- Keeps rain out where a laser scanner's mounting plate sits over openings in a robot's plastic rear cover.
- Datum: centre of the plate, x along its length.
- Plate: 164 x 56 mm, corner radius 12 mm, flat underneath.
- Cover: slopes slightly, so the gap below the plate runs from about 4.5 to 5.8 mm across its width. Metal spacers fix this gap.
- Spacers: 20 mm across, at x = ±64, through 22 mm openings in the cover.
- A screw head, 9.5 mm across, hangs below the plate at x = 0. A cable passes through a 16 mm hole at x = 16. Both lie over a 36 mm opening centred at x = 8.
- Outdoors, sun and rain; lifted off now and then for service.
- 100 a year.

The gap is uneven, so the seal must be soft enough to follow it. Foam 8 mm thick is squeezed by about a quarter at the wide side and under a half at the narrow one. It stays in contact everywhere, and the spacers, not the foam, carry the scanner.

The outline repeats the plate, 164 x 56 mm with 12 mm corners, so no ledge is left to hold water. Three holes match the cover's openings: 22 mm at ±64 mm for the spacers, and one of 36 mm at 8 mm. The large one clears both screw head and cable, which saves a thin web between them. Around the holes at least 7 mm of foam remains to the edge.

It is laser cut from sheet, which needs no cutting die at 100 a year, and glued to the plate so that it lifts off with the scanner.

CAD program (build123d, mm):

```python
"""Scanner seal."""

from build123d import *

SCANNER_PLATE = (164, 56, 6)
SCANNER_LEAD = 16
SCANNER_SEAL_T = 8
PUCK_X = 64
PUCK_D = 20
TURRET_HOLES = [(SCANNER_LEAD / 2, 36), (PUCK_X, PUCK_D + 2), (-PUCK_X, PUCK_D + 2)]
UP = (Align.CENTER, Align.CENTER, Align.MIN)
Z = Vector(0, 0, 1)


def at(point, way=Z, x=None):
    """A place whose z axis points the given way."""
    return Location(Plane(point, x_dir=x, z_dir=way))


def pegs(d, length, places, way=Z, mode=Mode.ADD):
    """Cylinders that start at the places and run the given way."""
    with Locations(*[at(Vector(p), way) for p in places]):
        Cylinder(d / 2, length, align=UP, mode=mode)


def holes(d, depth, places, way=Z):
    pegs(d, depth, places, way, Mode.SUBTRACT)


with BuildPart() as seal:
    with BuildSketch():
        RectangleRounded(*SCANNER_PLATE[:2], 12)
    extrude(amount=-SCANNER_SEAL_T)
    for x, d in TURRET_HOLES:
        holes(d, SCANNER_SEAL_T, [(x, 0, 0)], -Z)

result = seal.part
```
